The sole carries a toy robot's drive and closes its feet, whose inner walls are 101 mm apart and lie 53 mm ahead of and 42.5 mm behind the parting, with ledges that leave a slot from 4.9 to 6.8 mm above the floor. Centred 14 mm ahead of the parting, a turret 43.4 mm across turns through it and must stay in when the toy is lifted, by its 48 mm flange 11 mm up; 30 mm to each side a gear case sleeve ends 18.5 mm up, with a 2.6 mm tapping screw reaching 6 mm lower, and a spring coil round the left sleeve may not sink below that end. Two 16 mm idlers with 6 mm hubs turn on 2 x 16 mm pins, 8 mm up, 37 mm off centre and 25 mm behind the parting, under body webs that end 10.7 mm up and inboard of the body's side ledges, which begin 45.3 mm off centre and reach 8.6 mm up; a child's push may put 50 N on either wheel pair, and the mould has no slides.

A flat ABS plate, 1.6 mm thick, slides into the body's slot with 0.3 mm of play round its edge. It is injection moulded and gated at the side.

The turret's opening is 45 mm, with a collar up to 10 mm above the floor. The flange passes 1 mm over it and catches on it when the toy is lifted. Two posts, 5.5 mm across, meet the gear case at 18.5 mm. Gussets 12 mm long brace them and also hold up the spring's coil.

The idler pins would normally need cross holes, and so slides. Instead each pin rests in two cradles open upward and runs under two bridges formed from below. It is pushed in from the outer end up to a wall. That end stays open in the sole; once the sole is in the body, the side ledge shuts the pin in, with 0.4 mm of end play. The floor's load presses the pin up against the bridges, 1.6 mm thick, and the body's webs stand 0.1 mm above them, so the push goes straight into the body. The wheel slots are 6.8 mm wide.

The model, in CadQuery:

```python
"""Sole."""

import math
import cadquery as cq

FRONT, REAR = -1, 1  # the halves of every shell part at y = 0; a "depth" is measured from there
WALL = 1.5
RIB = 1.4
DRAFT, PIN_DRAFT, LEAN = 1, 0.6, 2
PLAY = 0.1
RUNNING_PLAY = 0.15
FOOT = ((0, 52.2, 54.5, 44, 7), (10, 52, 54.5, 44, 7), (18, 51, 53.6, 43, 7), (25, 49.4, 51.3, 40.5, 7.3), (30, 47.7, 47.7, 37, 7.3),
        (34, 45.5, 42, 33, 6.5), (37, 42.5, 34.5, 28.5, 5), (39, 38, 26, 23, 4))
FOOT_FULL, FOOT_LOBE = 2.8, 21
CASE_SCREW = (2.6, 16)
SOLE_Z = 5.1
SOLE = 1.6
SOLE_PLAY = 0.3
TURRET_Y = -14
AXLE_Z = 11
SHAFT_D = 2
RUNNING_D = SHAFT_D + RUNNING_PLAY
TURRET_OPENING = 45
COLLAR_Z = 10
IDLER_X = 37
IDLER_Y = 25
IDLER_D = 16
IDLER_PIN = 16
BRIDGE_X = (3.4, 5.8)
BRIDGE_TOP = 10.6
SPINDLE_AT = (0, TURRET_Y)
CASE_EAR_X = 30
SLEEVE_END = 18.5


def between(a, b, t):
    return tuple(u + (v - u) * t for u, v in zip(a, b))


def pairwise(items):
    return list(zip(items, items[1:]))


def at_run(run, points, s):
    """The point at s along a chain of points, of which run holds the rising positions."""
    i = min(max(sum(r <= s for r in run), 1), len(run) - 1)
    return between(points[i - 1], points[i], min(max((s - run[i - 1]) / (run[i] - run[i - 1]), 0), 1))


def spaced(points, count):
    """count points at even steps along a chain of points."""
    run = [0]
    for a, b in pairwise(points):
        run.append(run[-1] + math.dist(a, b))
    return [at_run(run, points, run[-1] * k / (count - 1)) for k in range(count)]


def fine_rows(form, side, grow=0):
    """Close rows (z, half width, depth, groove) on curves that never overshoot the given ones, grown outward."""
    if grow:
        rows, sign = fine_rows(form, side), math.copysign(1, grow)
        near = lambda z: [(r, math.sqrt(max(grow ** 2 - (r[0] - z) ** 2, 0))) for r in rows if abs(r[0] - z) < abs(grow) + 1e-9]
        return [(row[0], *(sign * max(sign * r[i] + reach for r, reach in near(row[0])) for i in (1, 2)), row[3]) for row in rows]
    rows = [(r[0], r[1], r[2 if side == FRONT else 3], r[4]) for r in form]
    steps = [math.dist(a[:2], b[:2]) for a, b in pairwise(rows)]
    rates = [[(v - u) / h for u, v in zip(a, b)] for (a, b), h in zip(pairwise(rows), steps)]
    slopes = [rates[0], *([2 * p * q / (p + q) if p * q > 0 else 0 for p, q in zip(a, b)] for a, b in pairwise(rates)), rates[-1]]
    return [tuple((1 + 2 * t) * (1 - t) ** 2 * a + t * (1 - t) ** 2 * h * p + t * t * (3 - 2 * t) * b + t * t * (t - 1) * h * q
                  for a, b, p, q in zip(rows[k], rows[k + 1], slopes[k], slopes[k + 1]))
            for k, h in enumerate(steps) for t in (j / int(5 * h) for j in range(int(5 * h)))] + rows[-1:]


def row_at(form, side, z, grow=0):
    rows = fine_rows(form, side, grow)
    return at_run([r[0] for r in rows], rows, z)


def quarter(row, full, lobe):
    """(x, depth) points of one section, from the parting round to the middle; it leans in for draft."""
    _, half, depth, groove = row
    lean, power = math.tan(math.radians(LEAN)), 2 / full
    turns = [(math.cos(k * math.pi / 200) ** power * (k < 100), math.sin(k * math.pi / 200) ** power) for k in range(101)]
    outer = [(lobe + (half - lobe - lean * depth * s) * c, depth * s) for c, s in turns]
    return outer + [(lobe * (1 - k / 20), depth - groove * (k / 20) ** 2.3) for k in range(1, 21)]


def pilot_d(screw):
    return round(0.8 * screw[0], 1)


def boss_d(screw):
    return round(2.1 * screw[0], 1)


def pillar(at, z0, z1, d, draft=PIN_DRAFT):
    """A round boss or bore along z: d across at z0, and widening by the draft toward z1."""
    length = abs(z1 - z0)
    return cq.Workplane(obj=cq.Solid.makeCone(d / 2, d / 2 + length * math.tan(math.radians(draft)), length,
                                              cq.Vector(*at, z0), cq.Vector(0, 0, math.copysign(1, z1 - z0))))


def upright_pilot(at, mouth, floor, screw):
    return pillar(at, mouth, floor, pilot_d(screw) + 0.1, -PIN_DRAFT)


def level(z):
    return cq.Workplane("XY", origin=(0, 0, z))


def bridge_windows():
    """The room under the sole's bridges, which is open downward."""
    return (level(SOLE_Z).pushPoints([(x, IDLER_Y) for x in (-IDLER_X, IDLER_X)])
            .rect(2 * (BRIDGE_X[1] + PLAY), RUNNING_D)
            .extrude((IDLER_D + SHAFT_D) / 2 + 0.02 - SOLE_Z))


top, outline = SOLE_Z + SOLE, level(SOLE_Z)
for side in (FRONT, REAR):
    points = spaced(quarter(row_at(FOOT, side, top, -WALL - SOLE_PLAY), FOOT_FULL, FOOT_LOBE), 14)
    for s in (-1, 1):
        outline = outline.spline([(s * x, side * depth) for x, depth in points])
idlers, ears = [(s * IDLER_X, IDLER_Y) for s in (-1, 1)], [(s * CASE_EAR_X, TURRET_Y) for s in (-1, 1)]

sole = (
    outline.wire().extrude(SOLE)
    .union(pillar(SPINDLE_AT, COLLAR_Z, SOLE_Z + 1, TURRET_OPENING + 2 * RIB + 0.2, DRAFT))
    .cut(pillar(SPINDLE_AT, SOLE_Z - 0.1, AXLE_Z, TURRET_OPENING, DRAFT))
)
for at in ears:
    sole = sole.union(pillar(at, SLEEVE_END, SOLE_Z + 1, boss_d(CASE_SCREW)))
# gussets, on which the catch spring stands
sole = sole.union(level(top).pushPoints(ears).rect(1.3, 12).extrude(SLEEVE_END - top, taper=PIN_DRAFT))
for at in ears:
    sole = sole.cut(upright_pilot(at, SLEEVE_END, SLEEVE_END - 7.5, CASE_SCREW))
    sole = sole.cut(pillar(at, SLEEVE_END - 9, SOLE_Z, 3))

# Each idler's pin is pushed in from the side, over two cradles and under two bridges, up to a wall.
sole = sole.union(
    level(top).pushPoints([(s * (IDLER_X - 0.8), IDLER_Y) for s in (-1, 1)])
    .rect(IDLER_PIN + 1.4, SHAFT_D + 3)
    .extrude(BRIDGE_TOP - top, taper=DRAFT)
)
cradle = IDLER_PIN / 2 + PLAY - BRIDGE_X[1]
sole = sole.cut(
    level((IDLER_D - RUNNING_D) / 2)
    .pushPoints([(x + s * (BRIDGE_X[1] + cradle / 2), y) for x, y in idlers for s in (-1, 1)])
    .rect(cradle, RUNNING_D)
    .extrude(5)
)
sole = sole.cut(bridge_windows())
sole = sole.cut(
    level(SOLE_Z).pushPoints(idlers)
    .rect(2 * BRIDGE_X[0] - 2 * 0.8, IDLER_D + 0.8 - 2 * 0.8)
    .offset2D(0.8)
    .extrude(IDLER_D / 2, taper=-DRAFT)
)

result = sole
```
